When a label roll is used up, its waste backing paper sits tightly wound on a spool and has to come off by hand. Design what holds the paper's end during winding and frees the coil afterwards; 100 a year. The spool is 30 mm across and 76 mm long, with two opposite grooves along its whole length, 3.2 mm wide and 1 mm deep. Its left end carries a removable flange 1.5 mm thick, with two 5 mm holes 30.6 mm apart in line with the grooves, and a star knob on the axis, 23 mm across and 25 mm high. The paper is up to 64 mm wide, centred on the spool. The flange has no other drive, and the spool turns with up to 0.3 N m.

One U of spring wire can do all three jobs. Its legs go through the flange's holes into the grooves, trap the paper's first turn there, and key the flange to the spool: 0.3 N m is only about 10 N on each leg.

The wire is 3 mm stainless 301. It stands 2 mm proud of the spool, so the innermost turn is wound about 2.7 mm longer than the spool's girth. Pull the clip out, and the coil is slack and slides off.

At the flange the legs are 27.6 mm apart inside, against 28 mm across the groove floors. Parallel legs would pinch by 0.2 mm a side, but only at the spool's left end, and that end would spread them: their tips would stand about 0.4 mm off the floors, and the paper would lie loose under them. So each leg is bent in from the flange on, by 1 mm at its tip, which leaves 25.6 mm between the tips. The legs then lie along their grooves and press with about 1.5 N each. To start them in the grooves, the tips are spread by hand, 1.2 mm a side. Each is 100 mm long: 72 mm lies along the spool, past the edge of the widest paper, and the rest carries the bow over the knob. The bow clears the knob's top by 15 mm, enough for a finger.

The model, in CadQuery:

```python
"""Liner clip. Its legs pinch the liner's first turn in the spool's grooves; drawn out, they leave the coil slack.
z runs to the right along the spool's axis; the spool's left end is at z = 28."""

import cadquery as cq

SPOOL_D = 30
CLIP_WIRE, CLIP_LEG, CLIP_GROOVE, CLIP_PINCH = 3, 100, (3.2, 1), 0.2
CLIP_BEND, CLIP_SET = 28, 1  # from the spool's left end on, each leg is bent in, by this much at its tip
CLIP_R = SPOOL_D / 2 - CLIP_GROOVE[1] + CLIP_WIRE / 2 - CLIP_PINCH

path = (
    cq.Workplane("XZ")
    .moveTo(CLIP_R - CLIP_SET, CLIP_LEG)
    .lineTo(CLIP_R, CLIP_BEND)
    .lineTo(CLIP_R, 0)
    .threePointArc((0, -CLIP_R), (-CLIP_R, 0))
    .lineTo(-CLIP_R, CLIP_BEND)
    .lineTo(CLIP_SET - CLIP_R, CLIP_LEG)
)
clip = (
    cq.Workplane("XY", origin=(CLIP_R - CLIP_SET, 0, CLIP_LEG))
    .circle(CLIP_WIRE / 2)
    .sweep(path, transition="transformed")
)

result = clip
```
